The right hand of a carer in a lifting suit rests palm-down on a support at the end of the forearm frame. Design the plate under it; a soft pad will be stuck on top.

Measure from the elbow pin, forward along the forearm. The plate lies on a 20 mm wide square tube that ends at 335 mm, with M3 threads on its centre line at 250 and 320 mm. The forearm's padded trough ends at 224 mm and must not be touched. To the front and sides there is free space, but the plate slides under a patient and over bedding.

The worst case is a patient who slips forward, so that the arm's whole share of 150 N bears on one edge. Indoor use with frequent wiping. Two a year.

A palm needs about 76 mm of width. I start at 226 mm, 2 mm clear of the trough, and run to 360, so the plate supports the hand 25 mm beyond the tube.

That overhang is the place to check. 150 N on the front edge makes 3.8 N m at the tube's end. Only the front screw, 15 mm behind, holds the sheet down there, so I don't count the full 76 mm: from the 5.7 mm screw head the pull fans out at 45 degrees to about 36 mm, and 2 mm sheet of that width sees about 156 MPa. On a side edge, 28 mm from the tube, it is 4.2 N m. The two screws lie 10 mm inside the tube's edge and fan out to 26 mm each, which makes about 121 MPa if they share the load. Stainless 304 yields at about 205 MPa, so it takes both, with some 30% in hand at the front, and it stands the wiping.

The front corners have a radius of 20 mm, so they don't dig into patient or sheet; the rear ones, next to the trough, have 4 mm. Two 3.4 mm holes take the screws. It is a flat laser-cut blank with no folds. A laser leaves square edges, sharp enough to cut skin and sheet, so I round the outline to 0.5 mm all round, above and below. That is done before the pad is stuck on.

The model, in CadQuery:

```python
"""Hand plate."""

import cadquery as cq

CLEAR = {3: 3.4, 4: 4.5, 5: 5.5, 6: 6.6}
HAND_FROM = 226
HAND_TO = 360
HAND_W = 76
HAND_T = 2
HAND_EDGE = 0.5                    # radius all round, above and below
HAND_SCREWS = (250, 320)


def make_hand_plate():
    """Its outline is rounded, since it slides under a patient and over bedding."""
    return (
        cq.Workplane("XY", origin=(0, HAND_FROM, 0))
        .box(HAND_W, HAND_TO - HAND_FROM, HAND_T, centered=(True, False, False))
        .edges("|Z and <Y").fillet(4)
        .edges("|Z and >Y").fillet(20)
        .faces("|Z").edges().fillet(HAND_EDGE)
        .faces(">Z").workplane(origin=(0, 0, 0))
        .pushPoints([(0, s) for s in HAND_SCREWS])
        .hole(CLEAR[3])    # the screw holes stay square under their heads
    )


result = make_hand_plate()
```
